A lithium pack of 3.7 kg, 84 x 256 mm and 105 high, stands on a robot's sheet floor and must stay there over kerbs, at 5 g, and yet come out for service. A bulkhead and a foam pad already hold its two long faces. The floor has a 4.5 mm hole 146 mm to each side of the pack's middle, reached by M4 screws from below only; there are 170 mm to each side wall and 125 mm of height, and the pack's plug stands on its top, starting 18 mm from the middle line that joins the holes. 100 of these holders are made a year, for a closed, dry bay.

A bridge over the pack, held at both ends, needs the least metal and lifts off after two screws. I cut it from 3 mm 5052-H32 and bend it four times, with 3 mm inside radii.

It is 30 mm wide, so it passes the plug by 3 mm. Inside it measures 256.6 mm, which leaves 0.3 mm a side, and 109 mm high. The 4 mm over the pack is for a 6 mm foam strip, which is squeezed by a third and takes up the pack's tolerance without loading its case hard.

Nobody can hold a nut inside the bay, so each foot has a 5.4 mm hole for a pressed-in M4 nut. At 5 g the pack pulls with 3.7 x 49 = 181 N, half on each foot. The screw stands 16.2 mm from the middle of the leg, so the foot bends with 1.5 N m, about 40 MPa across the hole. That is a fifth of what the sheet bears.

The top bends harder, and sets the thickness. The foam spreads the 181 N over 200 mm of its 260 mm span, which would bend a loose beam with 7.2 N m. The stiff corners take about half of that, 3.8 N m. On 30 x 2 mm this would be 190 MPa, where the sheet yields at 193, so a 2 mm strap would have no reserve at 5 g. On 30 x 3 mm it is about 85 MPa, less than half of what the sheet bears.

The model, in build123d:

```python
"""Battery strap."""

import math
from build123d import *

X, Y, Z = Vector(1, 0, 0), Vector(0, 1, 0), Vector(0, 0, 1)
CUT = Mode.SUBTRACT
BOTH = (1, -1)
CLINCH = {4: (5.4, 7.9)}  # hole, body
BATTERY = (84, 256, 105)
STRAP_T = 3  # at 5 g, 2 mm would be at its yield point in the top's corners
STRAP_W = 30
STRAP_H = 109
STRAP_BOLT_Y = 146


def chamfered(points):
    """The corners of a closed outline, each chamfer as its two ends."""
    out = []
    for k, p in enumerate(points):
        if len(p) == 2:
            out.append(p)
            continue
        for q in (points[k - 1], points[(k + 1) % len(points)]):
            share = p[2] / math.dist(p[:2], q[:2])
            out.append((p[0] + (q[0] - p[0]) * share, p[1] + (q[1] - p[1]) * share))
    return out


def outline(points):
    """A face through (x, y) or (x, y, corner radius)."""
    clockwise = sum(a[0] * b[1] - b[0] * a[1] for a, b in zip(points, points[1:] + points[:1])) < 0
    with BuildSketch() as sketch:
        Polygon(*[p[:2] for p in points[::-1 if clockwise else 1]], align=None)
        for x, y, radius in (p for p in points if len(p) == 3):
            fillet(sketch.vertices().sort_by_distance((x, y, 0))[0], radius)
    return sketch.sketch


def folded(points, thickness, radius):
    """The edge view of bent sheet: points are the sharp corners of one face, and the metal lies to their left."""
    ways = [(Vector(*b) - Vector(*a)).normalized() for a, b in zip(points, points[1:])]
    near, far = [], []
    for p, a, b in zip(points, ways[:1] + ways, ways + ways[-1:]):
        q = Vector(*p) + Z.cross(a + b) * (thickness / (1 + a.dot(b)))
        turn = a.cross(b).Z
        near.append((*p, radius + thickness * (turn > 0)) if abs(turn) > 1e-6 else p)
        far.append((q.X, q.Y, radius + thickness * (turn < 0)) if abs(turn) > 1e-6 else (q.X, q.Y))
    return outline(near + far[::-1])


def prism(sketch, span, axis="z", mode=Mode.ADD):
    """Extrudes a sketch over a span of that axis; along x it is drawn in (y, z), along y in (x, z)."""
    plane, way = {"x": (Plane.YZ, X), "y": (Plane.XZ, Y), "z": (Plane.XY, Z)}[axis]
    extrude(Pos(way * min(span)) * (plane * sketch), amount=abs(span[1] - span[0]), dir=way, mode=mode)


def span(width, middle=0):
    return middle - width / 2, middle + width / 2


def turned(outside, inside=None, places=(Location(),), mode=Mode.ADD):
    inside = inside or [(0, outside[0][1]), (0, outside[-1][1])]
    solid = revolve(Plane.XZ * outline(chamfered(outside + inside[::-1])), Axis.Z, mode=Mode.PRIVATE)
    add([place * solid for place in places], mode=mode)


def tube(radii, zs, places=(Location(),), mode=Mode.ADD):
    turned([(radii[1], z) for z in zs], [(radii[0], z) for z in zs], places, mode)


def drill(d, places, depth, above=0):
    tube((0, d / 2), (-depth, above), places, CUT)


side, toe = BATTERY[1] / 2 + 0.3, STRAP_BOLT_Y + 10
with BuildPart() as strap:
    prism(folded([(-toe, 0), (-side, 0), (-side, STRAP_H), (side, STRAP_H), (side, 0), (toe, 0)], STRAP_T, STRAP_T), span(STRAP_W), "x")
    drill(CLINCH[4][0], [Pos(0, s * STRAP_BOLT_Y, STRAP_T) for s in BOTH], STRAP_T)

result = strap.part
```
